A copper hood shades the top jet of our diffusion pump. It takes up an estimated 24 W, which this part must carry to the water-cooled wall while holding the hood in place.

Use the inlet face and the pump's axis as datum. The hood's top is 9 mm down and flat to radius 33; its side widens from 80 mm to 104 mm across at 69 mm down. On the axis a screw head of 10.5 mm must stay reachable and free to rise 1.2 mm. The wall offers a copper lug, 15 mm wide, its face 97.5 mm from the axis, from 56 to 106 mm down, with an M6 hole at 88 mm. The hood's height needs a little adjustment there.

Nothing may rise above the inlet face. Hood and arm leave together through the 193 mm inlet; once unscrewed they can shift 10 mm sideways. Keep the inlet as open as you can. The surroundings are vacuum, oil vapour and dopant residue. 400 a year.

The section is a bargain between heat and gas. At 40 × 6 mm, copper carries 24 W over the 119 mm along the arm from axis to lug with a drop of 24 × 0.119 / (390 × 0.00024) = 31 K. Stainless would need over twenty times that. Beyond the hood, the arm shades about 18 cm² of the 293 cm² inlet.

It is laser cut from 6 mm sheet and bent twice, with 8 mm inside radii, then silver brazed to the hood and nickel plated with it. The first leg lies flat on the hood and stays 3 mm below the inlet face. The second slopes clear of the hood's side. The third stands against the lug over about 41 mm of height.

A 14 mm eye clears the screw head by 1.75 mm all round. The M6 hole is a slot, 6.6 × 10.6 mm, so errors in height of up to 2.3 mm either way can be taken up.

The outer corners reach radius 99.5, too far for the inlet. Shifted 4 mm inward they pass with 0.9 mm to spare.

The part in FreeCAD (millimetres):

```python
"""Cold cap arm. The cold cap is the hood; z = 0 is its top, 9 mm below the inlet face, and +z points down into the pump."""

import FreeCAD as App
import Part
from FreeCAD import Vector

WELD_PLAY = 0.35  # on the diameter, where spun, cut or drawn pieces are welded in
BODY_R = 98.5
WALL = 2
BORE_R = BODY_R - WALL
FLOOR_Z = 472
GUTTER_DEPTH = 4
GUTTER_Z = FLOOR_Z + GUTTER_DEPTH
JET_T, CAP_T = 1, 2
CHIMNEY_D = 50.8
JET_BASE = [(36, 0), (50, 0), (50, 31), (71, 48), (71, 84), (78, 105), (78, 216), (93.7, 216), (93.7, 258)]
THIRD_STAGE = [((CHIMNEY_D + WELD_PLAY) / 2, 0), (33, 0), (33, 18), (39, 24), (39, 87), (51.35, 87), (51.35, 94), (83, 149)]
SECOND_STAGE = [(15.5, 0), (19, 0), (19, 58), (24, 76), (34.35, 76), (34.35, 82), (51, 116)]
BASE_Z = GUTTER_Z - JET_BASE[-1][1]
THIRD_Z = BASE_Z - JET_T - THIRD_STAGE[4][1]
SECOND_Z = THIRD_Z - JET_T - SECOND_STAGE[3][1]
JET_PLUG_H = 13
JET_PLUG_BOSS = 6
TOP_CAP_Z = SECOND_Z - JET_T - JET_PLUG_H - JET_PLUG_BOSS
COUPLING_L, GROWTH_GAP = 18, 3  # the hot jet stack under the hood grows by 1.2 into this gap
COLD_CAP_Z = TOP_CAP_Z - JET_T - COUPLING_L - GROWTH_GAP
LUG_X = BORE_R + 1
LUG_Z = 88
ARM_W, ARM_T, ARM_BEND = 40, 6, 8  # it carries all of the cold cap's heat to the lug
ARM_EYE, ARM_HOLE, ARM_SLOT, ARM_Z = 14, 6.6, 4, COLD_CAP_Z - CAP_T
ARM = [(-14, 0), (LUG_X - 50, 0), (LUG_X - ARM_T, 47), (LUG_X - ARM_T, LUG_Z - ARM_Z + 12)]


def strip(line, thickness, radius):
    """The section of a sheet that lies to the right of a line with rounded corners."""
    points = [Vector(x, 0, z) for x, z in line]
    # normals to the right of each leg; the line turns left at every corner
    normals = [Vector(b.z - a.z, 0, a.x - b.x).normalize() for a, b in zip(points, points[1:])]
    sides = []
    for distance in (0, thickness):
        edges = []
        start = points[0] + normals[0] * distance
        for corner, n1, n2 in zip(points[1:-1], normals, normals[1:]):
            middle = (n1 + n2).normalize()
            centre = corner - middle * (radius / middle.dot(n1))
            a, b, c = [centre + n * (radius + distance) for n in (n1, middle, n2)]
            edges.append(Part.LineSegment(start, a).toShape())
            edges.append(Part.Arc(a, b, c).toShape())
            start = c
        edges.append(Part.LineSegment(start, points[-1] + normals[-1] * distance).toShape())
        sides.append(edges)
    first = Part.LineSegment(points[0] + normals[0] * thickness, points[0]).toShape()
    last = Part.LineSegment(points[-1], points[-1] + normals[-1] * thickness).toShape()
    return Part.Face(Part.Wire(sides[0] + [last] + sides[1][::-1] + [first]))


def slot(x, z, separation, width):
    """An upright slot's outline, in the plane at x."""
    r, h = width / 2, separation / 2
    a, b = Vector(x, -r, z - h), Vector(x, -r, z + h)
    c, d = Vector(x, r, z + h), Vector(x, r, z - h)
    return Part.Face(Part.Wire([
        Part.LineSegment(a, b).toShape(),
        Part.Arc(b, Vector(x, 0, z + h + r), c).toShape(),
        Part.LineSegment(c, d).toShape(),
        Part.Arc(d, Vector(x, 0, z - h - r), a).toShape(),
    ]))


arm = strip(ARM, ARM_T, ARM_BEND).translated(Vector(0, -ARM_W / 2, 0)).extrude(Vector(0, ARM_W, 0))
eye = Part.makeCylinder(ARM_EYE / 2, ARM_T + 2, Vector(0, 0, -ARM_T - 1))
lug_slot = slot(LUG_X - ARM_T, LUG_Z - ARM_Z, ARM_SLOT, ARM_HOLE).extrude(Vector(ARM_T, 0, 0))

result = arm.cut(eye).cut(lug_slot)
Part.show(result)
```
